Above the carriage of a measuring machine, this frame carries the upper end of the vertical drive. Take the ram's axis at the top of the sleeve that guides it as datum. The sleeve is 136 mm wide with flat sides. The ram's head plate sweeps 57 mm left and 66 mm right, up to 454 mm high.

The belt's upper wheel has its axis 35 mm left and 456 mm up. Its pin needs a flat seat 85 mm behind the ram's axis and ±3 mm of height adjustment. The belt runs 31.5 mm in front of that seat and pulls down with up to 260 N. A top plate, 136 mm wide and ending 486 mm up, hangs a balance cylinder with 48 N. The motor's housing stands 85 to 109 mm behind the ram, up to 6 mm below the datum. Two limit switches stand on the plane of the pin's seat, 56 mm right, 20 and 454 mm up, each on two M3 screws 12 mm apart, one above the other. Behind them a circuit board of 110 x 60 mm stands on four standoffs, 100 mm apart across and 50 mm upright, its middle straight behind the ram's axis and 51 mm up. Leads pass to the board through a 24 mm hole, 10 mm right and 105 mm up. A cover, 144 mm wide inside, slips over the frame and is held by four M4 screws on each side. 300 a year; it all rides on the moving carriage.

A channel open to the front surrounds the ram on three sides and gives the wheel's pin its flat seat. I laser-cut it from 4 mm 5052 aluminium and bend it twice. Inside it is 136 mm wide, so it fits straight over sleeve and top plate and clears the ram's head by 2 mm; outside it is 144 mm.

The belt's 260 N acts 31.5 mm off the web. If the web alone took that moment, it would see about 27 MPa at its weakest section, beside a 24 mm cable hole.

The sides reach 60 mm down the sleeve and take four screws each. The web stops 1 mm above the sleeve's top, which leaves 7 mm over the motor's housing. All screws into sleeve and top plate are countersunk, so that the cover slides over them.

The pin's hole is a slot with 6 mm of upright play, to tighten the belt. Two windows in each side take off nearly 0.6 kg that the carriage would otherwise have to move.

The model, in CadQuery:

```python
"""Tower frame. x points right, y to the rear and z up; the brief's datum lies at (0, -119, 199)."""

import cadquery as cq

SIDES = (-1, 1)
Z_TRAVEL = 406
BEAM_H = 210
BEAM_Z = 1525
RAM_W, RAM_L, NOSE_T = 80, 739, 6
RAM_END_Z = 1150  # where the Z axis stands
Z_LOWEST = -143  # the stylus reaches the granite
TRIP = 2
MID_TRAVEL_Z = Z_LOWEST + Z_TRAVEL / 2
PAD_GAP, WALL = 16, 12  # room for the air bearings round ram and beam, and the wall outside them; the top plate and the ram's head are as thick as that wall
HOUSING_W = 60
HOUSING_T = 24
SWITCH_L = 28
SWITCH_PITCH = 12
SWITCH_EYE = 8
CLEARANCE = {3: 3.4, 4: 4.5, 5: 5.5, 6: 6.6, 8: 9, 10: 11}
SUNK_HEAD = 2.24  # ISO 10642 head over thread diameter

BOARD_INSET = 5
STANDOFF_D = 4.2


def board_holes(size):
    return [(a * (size[0] / 2 - BOARD_INSET), b * (size[1] / 2 - BOARD_INSET)) for a in SIDES for b in SIDES]


def switch_at(travel, slide):
    """From the middle of the travel to the middle of a switch, for a slide of that length."""
    return (travel + slide + SWITCH_L) / 2 + TRIP - SWITCH_EYE


IDLER_SLIDE = 6
LINK_BOARD = (110, 60)
SADDLE_TOP = BEAM_H / 2 + PAD_GAP + WALL
SLEEVE_OUT = RAM_W / 2 + PAD_GAP + WALL
Z_HOUSING_Y, Z_SHAFT_X, Z_SPAN = -10, -35, 492
Z_SHAFT_Z = SADDLE_TOP + HOUSING_W / 2
FRAME_SCREWS = [(y, z) for y in (-155, -85) for z in (152, 186)]
TOWER_W = 148
TOWER_TOP = 685
FRAME_T, FRAME_FRONT, FRAME_BOTTOM, FRAME_WEB_BOTTOM = 4, -170, 139, 200
FRAME_WEB = Z_HOUSING_Y - HOUSING_T
Z_IDLER_Z = Z_SHAFT_Z + Z_SPAN
TOWER_HEAD_SCREWS = [(y, TOWER_TOP - WALL / 2) for y in (-140, -60)]
TOWER_SCREWS = [(-52, z) for z in (235, 470, 655)] + [(-155, 250)]
RAM_HEAD_Z = RAM_END_Z + NOSE_T + RAM_L + WALL / 2 - BEAM_Z
Z_SWITCH_X, Z_SWITCH_ZS = 56, [RAM_HEAD_Z + MID_TRAVEL_Z + s * switch_at(Z_TRAVEL, WALL) for s in SIDES]
CARRIAGE_BOARD_Z = 250
FRAME_POSTS = [(u, CARRIAGE_BOARD_Z + v) for u, v in board_holes(LINK_BOARD)]
FRAME_PORT, FRAME_PORT_D = (10, 304), 24
FRAME_WINDOWS = [((-140, -50), z, 12) for z in ((270, 440), (500, 630))]

# a bent sheet, open to the front
height = TOWER_TOP - FRAME_BOTTOM
base = cq.Workplane("XY", origin=(0, FRAME_FRONT, FRAME_BOTTOM))
inside = (
    base.box(2 * SLEEVE_OUT, FRAME_WEB - FRAME_FRONT, height, centered=(True, False, False))
    .edges("|Z and >Y")
    .fillet(FRAME_T)
)
frame = (
    base.box(2 * (SLEEVE_OUT + FRAME_T), FRAME_WEB + FRAME_T - FRAME_FRONT, height, centered=(True, False, False))
    .edges("|Z and >Y")
    .fillet(2 * FRAME_T)
    .cut(inside)
)

# the Z drive stands under the web
frame = frame.cut(
    cq.Workplane("XY", origin=(0, FRAME_WEB - 12, 0)).box(
        TOWER_W, 12 - FRAME_WEB, FRAME_WEB_BOTTOM, centered=(True, False, False)
    )
)

for (y0, y1), (z0, z1), radius in FRAME_WINDOWS:
    frame = frame.cut(
        cq.Workplane("XY", origin=(0, (y0 + y1) / 2, (z0 + z1) / 2))
        .box(TOWER_W, y1 - y0, z1 - z0)
        .edges("|X")
        .fillet(radius)
    )

# idler slot, cable port, switch screws and board posts in the web
web = cq.Workplane("XZ", origin=(0, FRAME_WEB, 0))
frame = (
    frame.cut(web.center(Z_SHAFT_X, Z_IDLER_Z).slot2D(IDLER_SLIDE + CLEARANCE[6], CLEARANCE[6], 90).extrude(-FRAME_T))
    .cut(web.center(*FRAME_PORT).circle(FRAME_PORT_D / 2).extrude(-FRAME_T))
    .cut(
        web.pushPoints([(Z_SWITCH_X, z + s * SWITCH_PITCH / 2) for z in Z_SWITCH_ZS for s in SIDES])
        .circle(3 / 2)
        .extrude(-FRAME_T)
    )
    .cut(web.pushPoints(FRAME_POSTS).circle(STANDOFF_D / 2).extrude(-FRAME_T))
)

# M4 threads through both sides
frame = frame.cut(cq.Workplane("YZ").pushPoints(TOWER_SCREWS).circle(4 / 2).extrude(TOWER_W / 2, both=True))

# countersunk M4 screws, from the outside of each side
sunk_screws = FRAME_SCREWS + TOWER_HEAD_SCREWS
sunk_mouth = SUNK_HEAD * 4 + 0.2
frame = (
    frame.copyWorkplane(cq.Workplane("YZ", origin=(SLEEVE_OUT + FRAME_T, 0, 0)))
    .pushPoints(sunk_screws)
    .cskHole(CLEARANCE[4], sunk_mouth, 90, depth=FRAME_T)
    .copyWorkplane(cq.Workplane("ZY", origin=(-SLEEVE_OUT - FRAME_T, 0, 0)))
    .pushPoints([(z, y) for y, z in sunk_screws])
    .cskHole(CLEARANCE[4], sunk_mouth, 90, depth=FRAME_T)
)

result = frame
```
